Each carbon brush in our motor is a small lever that swings about a pivot: 15° inward as it wears, and 10° outward when it is lifted for assembly. Design that pivot. There are two per motor, 40,000 a year.

Take the end of the plastic boss that carries the pivot as datum. The boss has a 1.6 mm hole, 6.1 mm deep to its open far end. The lever lies on the other side, from 0.1 to 3.1 mm off the datum. Its eye is 4.5 mm outside with a 1.65 mm bore. It must swing freely, yet not wander along the pivot by more than about 0.2 mm. The pivot may stand no more than 4 mm off the datum.

A spring presses the brush on the commutator with 0.26 N; allow 1 N at the pivot. Carbon dust and motor heat are present, and nobody will ever oil it.

A headed pin does the whole job: the shank is the pivot, and the head keeps the lever on. At 40,000 a year it is cold headed from 304 wire, which doesn't rust. The head holds as much metal as 1.5 mm of the 1.5 mm wire, so one blow forms it.

The shank is 1.5 mm, giving 0.15 mm of play in the eye and 0.1 mm in the boss for adhesive. One newton at mid-lever, 1.6 mm from the boss, bends it to only 5 MPa.

It is 8 mm long. With the head's underside 3.2 mm off the boss, the lever has 0.2 mm of end play and 4.8 mm of shank is left in the hole for the bond.

The head is 2.6 mm across, overlapping the eye's bore by almost 0.5 mm all round, and 0.5 mm thick, so it stands 3.7 mm off the boss. A 0.3 mm chamfer leads the tip through eye and hole.

The part in FreeCAD (millimetres):

```python
"""Brush pin. z = 0 lies in the head's underside, 3.2 mm off the end of the boss, and z points into the boss."""

import FreeCAD as App
import Part
from FreeCAD import Vector

LEAD_IN, EDGE_BREAK = 0.3, 0.15
PIVOT_D = 1.5
PIVOT_L = 8
PIVOT_HEAD_D = 2.6
PIVOT_HEAD = 0.5


def rod(d, start, end):
    """A round feature on z."""
    return Part.makeCylinder(d / 2, end - start, Vector(0, 0, start))


def rims(part, *places):
    """The circular edges about z at these (diameter, z)."""
    return [e for e in part.Edges if isinstance(e.Curve, Part.Circle) for d, z in places if abs(e.Curve.Radius - d / 2) < 1e-4 and (e.Curve.Center - Vector(0, 0, z)).Length < 1e-4]


pin = rod(PIVOT_HEAD_D, -PIVOT_HEAD, 0)
pin = pin.fuse(rod(PIVOT_D, 0, PIVOT_L)).removeSplitter()
pin = pin.makeChamfer(LEAD_IN, rims(pin, (PIVOT_D, PIVOT_L)))
pin = pin.makeFillet(EDGE_BREAK, rims(pin, (PIVOT_HEAD_D, -PIVOT_HEAD)))

result = pin
Part.show(result)
```
